Behind a robot's sloping screen we want an open tray with three switches at its left. Datum: the middle of the glass's upper edge; x forward, y left, z up.

The tray stands on a deck at z -34, with M3 threads at (-50, -150), (-127, -40) and (-120, 50). Through it pass a 30 mm mast at (-55, 86) and a 23 mm grommet at (-47, 120). Two M5 screw heads, 9.5 mm wide, stand at (-90, +/-112). The outside continues the wood-grained rear door: 400 mm wide, leaning 15 degrees, rounded to x -177 at the deck. The top continues the glass's 20 degree slope. In front stands the screen's frame, which reaches 5 mm up the slope from the datum and ends square to the glass.

The switches need 16 mm holes, measured along the slope, at (-22, 172), (-48, 170) and (-69, 156), and up to 34 mm of depth; the deck is open there. A 4 mm rod that holds a cloth must snap on round the back, its centre 4 to 5 mm inside the edge. The plastics bureau's chamber is 340 x 340 x 600 mm. Five a year.

Sloping top, leaning curved wall, switch ledge and snap clips come together here, and five a year pay for no mould. One PA12 sintering does it all. At 400 mm wide it doesn't lie square in the 340 mm chamber; tipped up by 50 degrees it needs only about 300 mm.

The wall is 7 mm thick, which gives the rod a seat on its top. Five clips hold the rod. Each has an arm about 2 mm thick, slit free underneath, with a barb that leaves a 3.2 mm mouth for the 4 mm rod.

The floor is 3 mm thick, enough for countersunk M3 heads, so the tray stays flat. Holes of 11 mm clear the two screw heads. The switch ledge lies 8 mm under the slope and is 3 mm thick, so panel nuts reach the threads, and the room beneath it is hollow for the switches' bodies. The outside is filled and finished in wood grain like the door.

CAD program (FreeCAD, mm):

```python
"""Rim. The wall of the tray, with the ledge for the switches and the clips for the rod that holds the cloth, here called the sail.

Drawn with the brief's datum at (-45, 0, 648). The result is then lowered by 614, which puts the deck at z = 0, and tipped by 50 degrees about x, left side up."""

import math
import FreeCAD as App
import Part
from FreeCAD import Vector


def sin(angle):
    return math.sin(math.radians(angle))


def cos(angle):
    return math.cos(math.radians(angle))


def tan(angle):
    return math.tan(math.radians(angle))


def shift(x, y, z):
    return App.Placement(Vector(x, y, z), App.Rotation())


def pitched(x, z, angle):
    """A level plane at (x, z), tipped forward by angle."""
    return App.Placement(Vector(x, 0, z), App.Rotation(Vector(0, 1, 0), angle))


SIDES = (-1, 1)  # right, left
CLEAR = {2: 2.4, 3: 3.4, 4: 4.5, 5: 5.5, 8: 9}  # clearance holes; a tapped hole is drawn at its major diameter
SINK = {3: 6.72, 4: 8.96, 5: 11.2}  # countersinks for ISO 10642
GROMMET = (15, 23, 2)
HALF = 200
WALL = 4
GAP = 0.3
BACK = (70, 39)
BACK_LEAN = 15
BACK_FLAT = 4.5  # between two radii
REAR = pitched(-82, 617, BACK_LEAN)
SCREEN_SLOPE = 20
SCREEN = pitched(-45, 648, SCREEN_SLOPE)  # the glass's upper edge; x runs down the glass
FRAME_RIM = 5
RIM_WALL = 7
RIM_FLOOR = 3
RIM_SCREWS = ((-95, -150), (-172, -40), (-165, 50))
LEDGE_DROP, LEDGE_T = 8, 3
LEDGE_EDGE = ((-45, 152), (-70, 138), (-110, 138))
STOP_AT, KEY_AT, POWER_AT = (-22, 172), (-48, 170), (-69, 156)
SWITCH_HOLE = 16.4
WEBCAM_LEAD = (-92, 120)
TOP_Z = 611
DECK_T = 3
TOP_TOP = TOP_Z + DECK_T
LONG_X, LONG_Y = -135, 112
LONG_POSTS = [(LONG_X, s * LONG_Y) for s in SIDES]
MAST_X = -100
MAST_Y = 86
MAST_D = 30
SAIL_APEX = SCREEN.inverse().multVec(Vector(-115, 95, 1222))
SAIL_T = 0.5
SAIL_INSET = 1
WIRE_D = 4
CLIP_ANGLES, CLIP_ARM, CLIP_BARB = (-42, -20, 0, 20, 42), (8, 2), 0.8


def back_radii(shape):
    """The large radius of the back, and how far its centre lies ahead of where the side ends."""
    side_r, turn = shape
    big_r = side_r + (HALF - side_r - BACK_FLAT * sin(turn)) / cos(turn)
    return big_r, (big_r - side_r) * sin(turn) - BACK_FLAT * cos(turn)


def back_points(shape, inset=0.0):
    """The left half of the back's outline: start, middle and end of the side radius, start of the large arc, and its middle."""
    (side_r, turn), (big_r, ahead) = shape, back_radii(shape)
    small = [(-(side_r - inset) * sin(a), HALF - side_r + (side_r - inset) * cos(a)) for a in (0, turn / 2, turn)]
    return small + [(ahead - (big_r - inset) * sin(a), (big_r - inset) * cos(a)) for a in (turn, 90)]


def back_plan(shape, reach, inset=0.0):
    """The D of the body's plan: round behind x = 0, straight up to x = reach."""
    points = back_points(shape, inset)
    right, left = [[Vector(x, s * y, 0) for x, y in points[:4]] for s in SIDES]
    right_front, left_front = Vector(reach, right[0].y, 0), Vector(reach, left[0].y, 0)
    curves = [
        Part.LineSegment(right_front, right[0]),
        Part.Arc(right[0], right[1], right[2]),
        Part.LineSegment(right[2], right[3]),
        Part.Arc(right[3], Vector(*points[4], 0), left[3]),
        Part.LineSegment(left[3], left[2]),
        Part.Arc(left[2], left[1], left[0]),
        Part.LineSegment(left[0], left_front),
        Part.LineSegment(left_front, right_front),
    ]
    return Part.Face(Part.Wire([curve.toShape() for curve in curves]))


def outline(points, radii=()):
    """A polygon; radii lists (corner's number, radius)."""
    points = [Vector(x, y, 0) for x, y in points]
    radii = dict(radii)
    corners = []  # start, middle and end of each
    for i, p in enumerate(points):
        if i not in radii:
            corners.append((p, p, p))
            continue
        r = radii[i]
        before = (points[i - 1] - p).normalize()
        after = (points[(i + 1) % len(points)] - p).normalize()
        half = before.getAngle(after) / 2
        length = r / math.tan(half)
        middle = p + (before + after).normalize() * (r / math.sin(half) - r)
        corners.append((p + before * length, middle, p + after * length))
    edges = []
    for i, (start, middle, end) in enumerate(corners):
        if i in radii:
            edges.append(Part.Arc(start, middle, end).toShape())
        edges.append(Part.LineSegment(end, corners[(i + 1) % len(corners)][0]).toShape())
    return Part.Face(Part.Wire(edges))


SAIL_START = SCREEN.inverse().multVec(REAR.Base).x - SCREEN.inverse().multVec(REAR.Base).z * tan(BACK_LEAN - SCREEN_SLOPE)  # where the rim begins to curve
SAIL_LEAN = {s: math.degrees(math.atan2(HALF - SAIL_INSET - s * SAIL_APEX.y, SAIL_APEX.z)) for s in SIDES}  # of its two sides
HEM_R = WIRE_D / 2 + SAIL_T
STAY_INSET = {s: SAIL_INSET + WIRE_D / 2 * tan(lean) + HEM_R / cos(lean) for s, lean in SAIL_LEAN.items()}
WIRE_INSET, WIRE_SHIFT = (STAY_INSET[-1] + STAY_INSET[1]) / 2, (STAY_INSET[-1] - STAY_INSET[1]) / 2


def rim_form(inset, bottom=TOP_TOP):
    form = back_plan(BACK, 100, inset).translated(Vector(0, 0, -150)).extrude(Vector(0, 0, 300))
    form = form.transformed(REAR.toMatrix())
    above = Part.makeBox(600, 600, 400, Vector(-500, -300, bottom))
    under_screen = Part.makeBox(400, 600, 300, Vector(-FRAME_RIM - GAP - 400, -300, -300))
    return form.common(above).common(under_screen.transformed(SCREEN.toMatrix()))


def ledge_plan(inset):
    edge = [(-FRAME_RIM - GAP - inset, LEDGE_EDGE[0][1] + inset), *((x - 0.3 * inset, y + inset) for x, y in LEDGE_EDGE)]
    return outline([*edge, (edge[-1][0], HALF), (edge[0][0], HALF)], [(1, 15), (2, 15)])


def clip_form():
    """A clip, 10 wide, with the wire's lowest line through the origin along y."""
    mouth, top = WIRE_D - CLIP_BARB, WIRE_D + CLIP_ARM[1]
    r = WIRE_D / 2 + 0.05
    slot = WIRE_D - 0.9  # frees the arm, and squares the barb
    end = CLIP_ARM[0] + 3
    centre = Vector(0, 0, r)
    foot = Vector(0, 0, 0)
    a = Vector(math.sqrt(r**2 - (slot - r)**2), 0, slot)
    b = Vector(-1.5, 0, r + math.sqrt(r**2 - 1.5**2))
    c = Vector(-math.sqrt(r**2 - (mouth - r)**2), 0, mouth)
    b_to_c = centre + ((b + c) * 0.5 - centre).normalize() * r
    round_start, round_end = Vector(end - 2, 0, top), Vector(end, 0, top - 2)
    round_middle = Vector(end - 2 + 2 * sin(45), 0, top - 2 + 2 * cos(45))
    edges = [
        Part.Arc(foot, Vector(r, 0, r), a).toShape(),
        *Part.makePolygon([a, Vector(CLIP_ARM[0], 0, slot), Vector(CLIP_ARM[0], 0, slot + 1), Vector(-1.5, 0, slot + 1), b]).Edges,
        Part.Arc(b, b_to_c, c).toShape(),
        *Part.makePolygon([c, Vector(-2, 0, mouth), Vector(-2.7, 0, WIRE_D), Vector(-2.7, 0, top), round_start]).Edges,
        Part.Arc(round_start, round_middle, round_end).toShape(),
        *Part.makePolygon([round_end, Vector(end, 0, -8), Vector(0, 0, -20), foot]).Edges,
    ]
    return Part.Face(Part.Wire(edges)).translated(Vector(0, -5, 0)).extrude(Vector(0, 10, 0))


RIM_SLANT = App.Placement(Vector(0, 0, 0), App.Rotation(Vector(1, 0, 0), 50)) * shift(0, 0, -TOP_TOP)  # as it stands in the sintering chamber

ledge = SCREEN * shift(0, 0, -LEDGE_DROP)
big_r, ahead = back_radii(BACK)
rim = rim_form(0)

# the tray
tray = rim_form(RIM_WALL, TOP_TOP + RIM_FLOOR)
tray = tray.cut(ledge_plan(0).extrude(Vector(0, 0, -100)).transformed(ledge.toMatrix()))
rim = rim.cut(tray)

# the room under the ledge
room = ledge_plan(2.5).extrude(Vector(0, 0, -100)).transformed((ledge * shift(0, 0, -LEDGE_T)).toMatrix())
rim = rim.cut(room.common(rim_form(WALL)))

holes = []
for x, y in (STOP_AT, KEY_AT, POWER_AT):
    hole = Part.makeCylinder(SWITCH_HOLE / 2, LEDGE_T + 1, Vector(x, y, -LEDGE_T - 1))
    holes.append(hole.transformed(ledge.toMatrix()))
holes.append(Part.makeCylinder(MAST_D / 2 + 0.5, RIM_FLOOR, Vector(MAST_X, MAST_Y, TOP_TOP)))
for x, y in LONG_POSTS:
    holes.append(Part.makeCylinder(5.5, RIM_FLOOR, Vector(x, y, TOP_TOP)))
holes.append(Part.makeCylinder(GROMMET[1] / 2 + 0.5, RIM_FLOOR, Vector(*WEBCAM_LEAD, TOP_TOP)))
for x, y in RIM_SCREWS:
    sink = (SINK[3] - CLEAR[3]) / 2
    hole = Part.makeCylinder(CLEAR[3] / 2, RIM_FLOOR, Vector(x, y, TOP_TOP))
    cone = Part.makeCone(CLEAR[3] / 2, SINK[3] / 2, sink, Vector(x, y, TOP_TOP + RIM_FLOOR - sink))
    holes.append(hole.fuse(cone))
for hole in holes:
    rim = rim.cut(hole)

clips = []
for angle in CLIP_ANGLES:
    turned = App.Placement(Vector(0, 0, 0), App.Rotation(Vector(0, 0, 1), angle))
    spot = SCREEN * shift(SAIL_START + ahead, WIRE_SHIFT, 0) * turned * shift(WIRE_INSET - big_r, 0, 0)
    clips.append(clip_form().transformed(spot.toMatrix()))
rim = rim.multiFuse(clips).removeSplitter()

result = rim.transformed(RIM_SLANT.toMatrix())
Part.show(result)
```
